Two of these face each other across a toy robot's centre plane and carry its two wheel drives; 200,000 are needed a year. Heights above the paper are 29.1 mm for a 6 x 12 mm motor whose front face is 3.55 mm from that plane, 21.1 and 12.7 mm for shared 1 mm gear pins, 16 and 22 mm long, and 7 mm for an axle with a 2.4 mm journal that ends at its wheel, 15.75 mm out. The gears' tip radii are 6.9 mm (0.5 to 1.7 mm out), 7.2 mm (2.5 to 3.8) and 4.5 mm (4.5 to 6.5), with hubs or pinions reaching 4.2, 7 and 7 mm. The motor's pinion, 3.5 mm across and 0.35 to 2.15 mm out, comes in with the motor from outside. Two thread-forming screws, 2 x 8 mm, join the halves. It rests on a floor boss at height 9.8 mm, 12.8 mm out and 6.8 mm to one side, guides thin leads past it, keeps out hair, and takes up to 30 N upward at a tyre 18.6 mm out.

Gear centres must hold to a few hundredths, so one mould core forms all chambers, pin holes and the axle's bearing. The motor's bore opens outward, so the mould's other half forms it: taper locks must keep the two halves in line within 0.02 mm, or the motor's mesh is off. The part is ABS, and its screw ears are arranged so that the same piece, turned round, is its own partner.

- Everything enters along its axis into whole holes. The pins wedge in the deep ends of theirs and dowel the two halves.
- The axle runs in a 2.48 mm bore, 8.45 mm long. Taken as a bare cantilever from the chamber wall, its tube sees 30 x 10.35 / 9.1 = 34 MPa, which is close to what ABS bears, so a web to the foot shares that load.
- The motor presses between three crush ribs on a 5.9 mm circle, up to a bulkhead, so it needs no screw or glue.
- The foot is a ribbed shelf with an open slot for its screw.
- Half a clip on top, which the facing piece completes, and a fork on the side hold the leads.
- Chamber walls are 1.1 mm.

The part in CadQuery (millimetres):

```python
"""Housing half. One side of the gearbox; the other is the same piece, turned round. The seam is z = 0, x the height above the paper.
All shafts and gears go in along z, and the two pins dowel the halves together. The axle turns at 110 to 170 rpm in a greased bore."""

import math
import cadquery as cq

WALL, THIN = 1.3, 1.1
DRAFT, RIB_DRAFT = 1.0, 0.6
PLAY, LEAD_IN = 0.1, 0.3
PILOT_D = 1.6
CLEAR_D = 2.2
BOSS_D = 4.2
MODULE = 0.3
SHIFT = 0.35
WHEEL_ADDENDUM = 1.2
MOTOR_TEETH, FIRST_TEETH, SECOND_TEETH, OUTPUT_TEETH, PINION_TEETH = 9, 44, 46, 28, 10
TYRE_D = 14
WHEEL_X = (15.75, 15.9)
AXLE_Z = TYRE_D / 2
SECOND_Z = AXLE_Z + MODULE * (OUTPUT_TEETH + PINION_TEETH) / 2
FIRST_Z = SECOND_Z + MODULE * (SECOND_TEETH + PINION_TEETH) / 2
SWELL_ROOM = 0.05  # the nylon first gear grows in room air, and the motor's pinion can't give way
MOTOR_Z = FIRST_Z + MODULE * (FIRST_TEETH + MOTOR_TEETH) / 2 + SWELL_ROOM
MOTOR_X = 3.55
SHAFT_OUT = 3.2
MOTOR_BORE, MOTOR_SEAT = 6.2, 8
CRUSH_RIBS, CRUSH_D, CRUSH_W, CRUSH_LONG = 3, 5.9, 0.6, 6.8  # the can is pressed between straight crush ribs, up to the bulkhead
PINION_X = MOTOR_X - SHAFT_OUT
PINION_W = 1.8
FIRST_X = (0.05, 0.5, 1.7, 4.2)
SECOND_X = (0.05, 2.5, 3.8, 7)
END_PLAY = 0.15
TIP_ROOM = 0.3
PIN_D, FIRST_PIN, SECOND_PIN = 1, 16, 22
AXLE_JOURNAL_D = 2.4
RUNNING = 0.08
PRESS = 0.02
TUBE_D, PINION_ROOM, PINION_HOLE_D = 4.5, 2.3, 4.2
HOUSING_SCREW = (27, 7.2)
HOUSING_SEAT = 3.7
HOUSING_BOSS = 5.2
FOOT_SCREW, FOOT_LONG, FOOT_Z, FOOT_T, FOOT_RIB_Y, FOOT_RIB = (12.8, 6.8), 9.2, 9.8, 1.3, 4, 4.5
FORK_AT, FORK_W, FORK_GAP, FORK_END = (17.8, 5.4), 2, 1.2, 9  # holds the sensor leads
CLIP_W, CLIP_ROOM, CLIP_THROAT, CLIP_T = 3, (1, 1.5), 0.5, 0.9  # holds the eye leads
SIDES = (1, -1)


def tan(angle):
    return math.tan(math.radians(angle))


def oblong(x0, x1, y0, y1):
    return cq.Sketch().push([((x0 + x1) / 2, (y0 + y1) / 2)]).rect(x1 - x0, y1 - y0)


def centred(width, height, at=(0, 0)):
    return oblong(at[0] - width / 2, at[0] + width / 2, at[1] - height / 2, at[1] + height / 2)


def stub(outline, root, tip, angle=RIB_DRAFT):
    """A rib, pad or pocket that has this outline at z = root and narrows by its draft toward z = tip."""
    return cq.Workplane("XY", origin=(0, 0, root)).placeSketch(outline).extrude(tip - root, taper=angle)


def post(at, d, tip, root, angle=RIB_DRAFT):
    """A boss or core pin of diameter d at z = tip, which widens by its draft toward z = root."""
    start, way, long = cq.Vector(*at, tip), cq.Vector(0, 0, root - tip), abs(root - tip)
    if angle:
        return cq.Solid.makeCone(d / 2, d / 2 + long * tan(angle), long, start, way)
    return cq.Solid.makeCylinder(d / 2, long, start, way)


def lead_in(at, d, mouth, way, size=LEAD_IN):
    """The chamfer of a hole of diameter d that runs from z = mouth this way."""
    return post(at, d - size, mouth + way * 1.5 * size, mouth, 45)


def pilot(at, mouth, bottom):
    """The drafted hole of a thread-forming screw, with a lead-in."""
    r, deep = PILOT_D / 2, bottom - mouth
    return (
        cq.Workplane("XZ")
        .polyline([(0, 0), (r + 0.25, 0), (r, 0.3), (r - deep * tan(RIB_DRAFT), deep), (0, deep)])
        .close()
        .revolve(360, (0, 0, 0), (0, 1, 0))
        .translate((*at, mouth))
    )


def tip_r(teeth):
    return MODULE * (teeth / 2 + WHEEL_ADDENDUM - SHIFT)


FIRST_ROOM, SECOND_ROOM, OUTPUT_ROOM = (tip_r(n) + TIP_ROOM for n in (FIRST_TEETH, SECOND_TEETH, OUTPUT_TEETH))
FIRST_END, SECOND_END, BULKHEAD_X, TUBE_END = FIRST_X[3] + END_PLAY, SECOND_X[3] + END_PLAY, PINION_X + PINION_W + 0.2, WHEEL_X[0] - END_PLAY
CHAMBERS = ((MOTOR_Z, MOTOR_BORE / 2, BULKHEAD_X), (FIRST_Z, FIRST_ROOM, BULKHEAD_X), (FIRST_Z, PINION_ROOM, FIRST_END),
            (SECOND_Z, SECOND_ROOM, FIRST_END), (SECOND_Z, PINION_ROOM, SECOND_END), (AXLE_Z, OUTPUT_ROOM, SECOND_END))
PIN_HOLES = ((FIRST_Z, FIRST_PIN / 2 + PLAY / 2, FIRST_END), (SECOND_Z, SECOND_PIN / 2 + PLAY / 2, SECOND_END))
CLEAR_EAR, PILOT_EAR = HOUSING_SCREW, (HOUSING_SCREW[0], -HOUSING_SCREW[1])
BARREL_TOP = MOTOR_Z + MOTOR_BORE / 2 + THIN + 2 * PLAY


def housing_rooms():
    """All that opens toward the seam: chambers, the pins' holes, the axle's bearing and the screws' holes, with a lead-in for the pins, the axle and the thread."""
    rooms = cq.Workplane("XY")
    for height, r, depth in CHAMBERS:
        rooms = rooms.union(post((height, 0), 2 * r, depth, 0))
    rooms = rooms.union(post((MOTOR_Z, 0), PINION_HOLE_D, MOTOR_X, 0))
    for height, depth, mouth in PIN_HOLES:  # the pin wedges in the deep end
        rooms = rooms.union(post((height, 0), PIN_D - 2 * PRESS, depth, mouth, 0.5)).union(lead_in((height, 0), PIN_D, mouth, 1))
    return (
        rooms.union(post((AXLE_Z, 0), AXLE_JOURNAL_D + RUNNING, TUBE_END, SECOND_END, 0))
        .union(lead_in((AXLE_Z, 0), AXLE_JOURNAL_D + RUNNING, SECOND_END, 1))
        .union(post(CLEAR_EAR, CLEAR_D, HOUSING_SEAT, 0))
        .union(pilot(PILOT_EAR, 0, HOUSING_BOSS))
    )


def motor_seat():
    """A drafted bore with crush ribs; they begin with a ramp."""
    at, grip, mouth = (MOTOR_Z, 0), MOTOR_X + CRUSH_LONG, MOTOR_X + MOTOR_SEAT
    ribs = (
        cq.Workplane("XY", origin=(*at, MOTOR_X))
        .polarArray(CRUSH_D / 2, 0, 360, CRUSH_RIBS)
        .rect(THIN, CRUSH_W, centered=(False, True))
        .extrude(MOTOR_SEAT)
    )
    return (
        cq.Workplane(obj=post(at, MOTOR_BORE - 1.5 * PLAY, MOTOR_X, mouth, DRAFT))
        .cut(ribs)
        .union(post(at, CRUSH_D - PLAY, grip, mouth, 20))
    )


def housing_foot():
    """A slotted shelf that grows out of the chambers' wall, webbed to the axle's tube and ribbed."""
    top, end = FOOT_Z + FOOT_T, TUBE_END - 0.2
    rib = (
        cq.Workplane("XZ")
        .polyline([(top - 0.5, FIRST_END), (top + FOOT_RIB, FIRST_END), (top + 0.5, end - 0.5), (top - 0.5, end - 0.5)])
        .close()
        .extrude(FOOT_LONG)
        .intersect(stub(centred(2 * MOTOR_Z, WALL, (0, -FOOT_RIB_Y)), FIRST_END, end, 0.5))
    )
    slot = (
        cq.Workplane("YZ", origin=(FOOT_Z - 1, 0, 0))
        .center(-FOOT_SCREW[1], FOOT_SCREW[0] + FOOT_LONG / 2)
        .slot2D(FOOT_LONG + CLEAR_D, CLEAR_D, 90)
        .extrude(FOOT_T + 2)
    )
    return (
        stub(oblong(FOOT_Z - PLAY, top + PLAY, -FOOT_LONG, WALL / 2), 0, end, 0.5)
        .union(stub(oblong(AXLE_Z, SECOND_Z, -WALL / 2 - PLAY, WALL / 2 + PLAY), SECOND_END, SECOND_PIN / 2, 0.5))
        .union(rib)
        .union(stub(oblong(AXLE_Z, top - 0.5, -WALL / 2 + PLAY, WALL / 2 - PLAY), SECOND_END, end, 0.5))
        .cut(slot)
    )


def wire_clip():
    """Half of the clip on the housing's top: the leads snap through the throat between the two halves."""
    high, wide = BARREL_TOP + CLIP_ROOM[0], CLIP_ROOM[1] / 2
    return (
        cq.Workplane("XZ")
        .polyline([(BARREL_TOP - 0.6, wide), (high, wide), (high, CLIP_THROAT / 2), (high + CLIP_T / 2, CLIP_THROAT / 2), (high + CLIP_T, wide),
                   (high + CLIP_T - PLAY, wide + CLIP_T), (BARREL_TOP - 0.6, wide + CLIP_T)])
        .close()
        .extrude(CLIP_W / 2, both=True)
    )


flange = cq.Sketch().push([(HOUSING_SCREW[0], 0)]).slot(2 * HOUSING_SCREW[1], BOSS_D - 0.4, 90)

housing = cq.Workplane("XY")
for height, r, depth in CHAMBERS[1:]:
    housing = housing.union(post((height, 0), 2 * (r + THIN), depth + THIN, 0))
for height, depth, mouth in PIN_HOLES:
    housing = housing.union(post((height, 0), PIN_D + 2 * THIN, depth + THIN, mouth))
housing = (
    housing.union(post((MOTOR_Z, 0), MOTOR_BORE + 2 * THIN, MOTOR_X + MOTOR_SEAT, 0, DRAFT))
    .union(post((AXLE_Z, 0), TUBE_D, TUBE_END, SECOND_END))
    .union(stub(flange, 0, BULKHEAD_X, DRAFT))
    .union(post(CLEAR_EAR, BOSS_D, HOUSING_SEAT, 0, DRAFT))
    .union(post(PILOT_EAR, BOSS_D, HOUSING_BOSS, 0, DRAFT))
    .union(housing_foot())
    .union(wire_clip())
)
for way in SIDES:
    housing = housing.union(stub(centred(WALL, FORK_W, (FORK_AT[0] + way * (FORK_GAP + WALL - PLAY) / 2, FORK_AT[1])), BULKHEAD_X, FORK_END))

result = housing.cut(housing_rooms()).cut(motor_seat())
```
